- **Job:** stops an encoder's body from turning while its hub follows a motor shaft that isn't perfectly true.
- **Encoder side:** two M3 threads at x ±17 mm, on pads 7 mm wide.
- **Motor side:** two M3 threads at y ±34 mm, in almost the same plane.
- **Motion:** 0.05 mm sideways in any direction, once per turn at 3000 rpm, and about 0.15 mm along the axis as the motor warms.
- **Limit:** sideways force on the encoder's bearings under 10 N, their preload. No play in turning.
- **Room:** a 76 mm bore; a 4 mm cable lies along the wall, its middle 34 mm from the axis, while the encoder goes in. Beside the pads and feet, 1 mm is free on the encoder's side of the arm and 1.5 mm on the motor's.
- **Yearly:** 1,500.

Play-free and yet soft sideways means flexing metal. I cut the arm in one piece by laser from hard 301 strip, 0.5 mm thick, with no joints to wear.

A stiff ring, 74 mm across, hangs on two pairs of thin leaves at right angles. One pair yields along x and carries the encoder's tabs; the other yields along y and carries the feet. Turning would stretch the leaves lengthwise, where they are stiff.

Each leaf is 1 mm wide and 40 long with a 7 mm tab in its middle, so it bends as two halves of 16.5 mm. One half gives 12EI / l³ = 21.5 N/mm and the four halves of a pair 86 N/mm. At 0.05 mm that is 4.3 N, with about 106 MPa in the leaf, low for spring steel. Along the axis the thin sheet bends more easily still.

The ring is cut flat at y ±29, which lets the arm pass the cable if it goes in turned.

The part in CadQuery (millimetres):

```python
"""Torque arm. A stiff ring on two pairs of thin leaves at right angles: one pair yields along x, the other along y, neither to turning."""

import cadquery as cq

CLEARANCE = {2.5: 2.7, 3: 3.4, 4: 4.5, 5: 5.5, 6: 6.6}
ARM_T, ARM_D, ARM_WINDOW, ARM_TAB, ARM_SLIT = 0.5, 74, 26, 7, 1.2
LEAF_W, LEAF_SPAN, BODY_LEAF, FOOT_LEAF = 1, 40, 22, 28  # the last two: from the axis to the leaves' inner edges
ARM_FOOT_CIRCLE = 68
ARM_FOOT_THREAD = (3, 7, 8.5)
ARM_BODY_CIRCLE = 34

arm = (
    cq.Workplane("XY")
    .circle(ARM_D / 2)
    .rect(2 * BODY_LEAF - ARM_SLIT, ARM_WINDOW)
    .extrude(ARM_T)
)
for radius, angle in ((BODY_LEAF - ARM_SLIT / 2, 0), (BODY_LEAF + LEAF_W + ARM_SLIT / 2, 0), (FOOT_LEAF - ARM_SLIT / 2, 90)):
    arm = arm.polarArray(radius, angle, 360, 2).slot2D(LEAF_SPAN, ARM_SLIT, 90).cutThruAll()
arm = arm.polarArray(FOOT_LEAF + LEAF_W + ARM_D / 2, 90, 360, 2).rect(ARM_D, ARM_D).cutThruAll()
for leaf, screw, angle in ((BODY_LEAF, ARM_BODY_CIRCLE / 2, 0), (FOOT_LEAF, ARM_FOOT_CIRCLE / 2, 90)):
    root = leaf + LEAF_W / 2
    arm = (
        arm.polarArray((root + screw) / 2, angle, 360, 2)
        .rect(abs(root - screw), ARM_TAB)
        .extrude(ARM_T)
        .polarArray(screw, angle, 360, 2)
        .circle(ARM_TAB / 2)
        .extrude(ARM_T)
        .polarArray(screw, angle, 360, 2)
        .circle(CLEARANCE[ARM_FOOT_THREAD[0]] / 2)
        .cutThruAll()
    )

result = arm
```
